A robot arm stands on a plate over four posts, and between the two front posts a cross member has to support the plate's front edge. The posts' inner faces are 466 mm apart; each post is 40 mm deep, and the plate's underside lies level with their tops. All of it is welded. When the arm stops hard while stretched forward, up to 2,300 N can come down at mid-span. A front panel lies against the posts' front faces and needs one M4 thread at mid-span, 10 mm below the plate. One is used in each vehicle, 50 a year.

With all the load at mid-span and the ends taken as free, 2,300 N x 466 / 4 gives 268 N m. A square tube of 40 x 40 x 4 mm with its rounded corners has a section modulus of 5,800 mm³, so it sees 46 MPa and sags by 0.2 mm. A flat bar would be simpler, but a tube also resists twisting when the plate's edge rocks.

Forty millimetres also matches the posts' depth. The front faces come out flush, and the panel lies flat on posts and rail.

The piece is S235 box tube, sawn square to 466 mm; the welds take up the saw's tolerance. Its only feature is the panel's M4 thread, tapped through the 4 mm front wall 10 mm above the tube's middle, which is still on the flat of the wall. I tap it after welding, so that it lines up with the threads in the posts.

The part in OpenSCAD (millimetres):

```openscad
// Pedestal rail. It runs along z from one end; its front looks to -x and its top to -y.

$fn = 96;
eps = 0.01;

HALF_W = 295;  // over the side skins
SKIN = 2;
ARM_Z = 877;
FRONT_SCREWS = concat([[0, 852]], [for (s = [-1, 1], z = [420, 750, 852]) [s * 255, z]]);
PEDESTAL_TUBE = [40, 60];
PEDESTAL_WALL = 4;
ARM_PLATE_T = 15;
PEDESTAL_Y = HALF_W - SKIN - PEDESTAL_TUBE[1] / 2;
PEDESTAL_INNER_Y = PEDESTAL_Y - PEDESTAL_TUBE[1] / 2;
PEDESTAL_TOP_Z = ARM_Z - ARM_PLATE_T;

RAIL_TAP = [-PEDESTAL_TUBE[0] / 2, PEDESTAL_TOP_Z - PEDESTAL_TUBE[0] / 2 - FRONT_SCREWS[0][1], PEDESTAL_INNER_Y];

module rounded_rectangle(w, h, r) {
    offset(r = r)
        square([w - 2 * r, h - 2 * r], center = true);
}

module box_tube(w, h, wall, length) {
    linear_extrude(length)
        difference() {
            rounded_rectangle(w, h, 1.5 * wall);  // EN 10210
            rounded_rectangle(w - 2 * wall, h - 2 * wall, wall / 2);
        }
}

module pedestal_rail() {
    difference() {
        box_tube(PEDESTAL_TUBE[0], PEDESTAL_TUBE[0], PEDESTAL_WALL, 2 * PEDESTAL_INNER_Y);
        translate(RAIL_TAP)
            rotate([0, 90, 0])
                translate([0, 0, -eps])
                    cylinder(d = 4, h = PEDESTAL_WALL + 2 * eps);
    }
}

pedestal_rail();
```
